A finger presses this sliding piece to free a 6 mm vacuum tube (within 0.1 mm), which passes through it; in between, it backs the ten spring teeth that hold the tube and may have to carry their whole 50 N outward pull. It runs in a brass guide: from the guide's inner end, the bore is 8.1 mm to a height of 1.7 mm, 8.9 mm to 5.2 mm, and 8.1 mm again to the outer face at 7.4 mm. The teeth slope inward at 45 degrees and present a 7 mm circle 0.64 mm below the datum; they must be pushed in by 1.5 mm and no more. Nuts with a 12.9 mm opening pass over it, it must go in from outside and then stay in, and 50,000 are made a year.

Acetal slides dry on brass and springs well, and moulding forms the catches with the rest, so nothing else holds it in.

The nose is a closed ring 7 mm across that sits on the teeth. Behind it a 7.9 mm stem runs in the 8.1 mm bores. Two tongues, 3 mm wide and 4.5 mm long, are rooted near the nose and end in barbs 8.7 mm across. Going in, each bends 0.3 mm, about 2 percent strain as a flat strip. Under a pull they are pressed end on against the guide's lip: 50 / (2 × 3 × 0.3) = 28 MPa at the barbs.

The flange, 12 mm across, gives the finger a hold and clears the nuts. It stands 1.5 mm off the guide at rest, so the guide stops it before the teeth are overbent. The bore widens from 6.2 mm at the nose to 6.4 mm, so that the core pin draws.

The model, in build123d:

```python
"""Release sleeve. The origin is at the nose."""

from math import cos, radians, sin, tan
from build123d import *

TUBE_D = 6  # pneumatic tube 6 x 4, ISO 14743
BREAK = 0.2  # broken edges
LEAD_IN = 0.3
CUP_H = 14.5
HOLDER_L = 26
GUIDE_L = 7.4
GUIDE_PROUD = 1.8
GUIDE_BORE, GUIDE_LIP_L = 8.1, 2.2  # steers the sleeve at both ends; the lip catches its barbs
STRIP_T, BEND_R = 0.12, 0.5
KNEE_D = 8.8
TOOTH_ANGLE = 45
FLOAT = 0.9  # the sleeve first pushes the teeth along by this much, before they open
SLEEVE_BORE, SLEEVE_DRAFT = TUBE_D + 0.2, 0.5
FLANGE_D, FLANGE_H, FLANGE_CROWN = 12, 1.4, 0.3
STEM_D = GUIDE_BORE - 0.2
SPREAD = 0.6  # further travel, which opens the teeth to 6.4
STROKE = FLOAT + SPREAD
BARB_D, BARB_LAND, BARB_L = 8.7, 0.15, 0.8
NOSE_TIP_D, NOSE_TAPER_L = 7, 0.9
TONGUE_W, TONGUE_L, SLOT_W, SLOT_R = 3, 4.5, 1, 0.4  # two snap tongues carry the barbs and the teeth's thrust
HOLDER_END = CUP_H + HOLDER_L
GUIDE_END = HOLDER_END + GUIDE_PROUD
GUIDE_AT = GUIDE_END - GUIDE_L
LENGTH = GUIDE_END + STROKE + FLANGE_H + FLANGE_CROWN
GRIP_AT = GUIDE_AT
TOOTH = radians(TOOTH_ANGLE)
FLAT_R = KNEE_D / 2 - (BEND_R + STRIP_T) * sin(TOOTH)
FLAT_DROP = (BEND_R + STRIP_T) * (1 - cos(TOOTH))
SLEEVE_AT = round(GRIP_AT - FLAT_DROP - (FLAT_R - NOSE_TIP_D / 2) * tan(TOOTH), 2)  # its nose rests on the teeth
SLEEVE_L = LENGTH - SLEEVE_AT
BARB_Z, FLANGE_Z = GUIDE_END - GUIDE_LIP_L - SLEEVE_AT, GUIDE_END + STROKE - SLEEVE_AT
SLEEVE_TAPER = 2 * tan(radians(SLEEVE_DRAFT))


def section(corners):
    """A half section in the XZ plane from corners (diameter, height) or (diameter, height, fillet radius)."""
    with BuildSketch(Plane.XZ) as sketch:
        Polygon(*[(d / 2, z) for d, z, *_ in corners], align=None)
        for d, z, radius in (corner for corner in corners if len(corner) == 3):
            fillet(sketch.vertices().sort_by_distance((d / 2, z, 0))[0], radius)
    return sketch.sketch


from_root = (Align.CENTER, Align.MIN)
with BuildPart() as barbs:
    revolve(section([(STEM_D, BARB_Z - BARB_L), (BARB_D, BARB_Z - BARB_LAND), (BARB_D, BARB_Z), (STEM_D, BARB_Z)]), Axis.Z)
    Box(FLANGE_D, TONGUE_W, 2 * SLEEVE_L, mode=Mode.INTERSECT)
with BuildPart() as sleeve:
    # Nose, stem and flange
    revolve(section([
        (SLEEVE_BORE, 0), (NOSE_TIP_D, 0), (STEM_D, NOSE_TAPER_L), (STEM_D, FLANGE_Z, BREAK),
        (FLANGE_D, FLANGE_Z, BREAK), (FLANGE_D, FLANGE_Z + FLANGE_H, BREAK), (SLEEVE_BORE + SLEEVE_TAPER * SLEEVE_L, SLEEVE_L, LEAD_IN),
    ]), Axis.Z)
    # A slot round each tongue lets its barb pass the guide's lip
    with BuildSketch(Plane.YZ) as slot:
        with Locations((0, BARB_Z - TONGUE_L)):
            Rectangle(TONGUE_W + 2 * SLOT_W, TONGUE_L + SLOT_W, align=from_root)
            Rectangle(TONGUE_W, TONGUE_L, align=from_root, mode=Mode.SUBTRACT)
        root, _, top = slot.vertices().group_by(Axis.Y)
        fillet(root + top, SLOT_R)
    extrude(amount=FLANGE_D / 2, both=True, mode=Mode.SUBTRACT)
    add(barbs.part)

result = sleeve.part
```
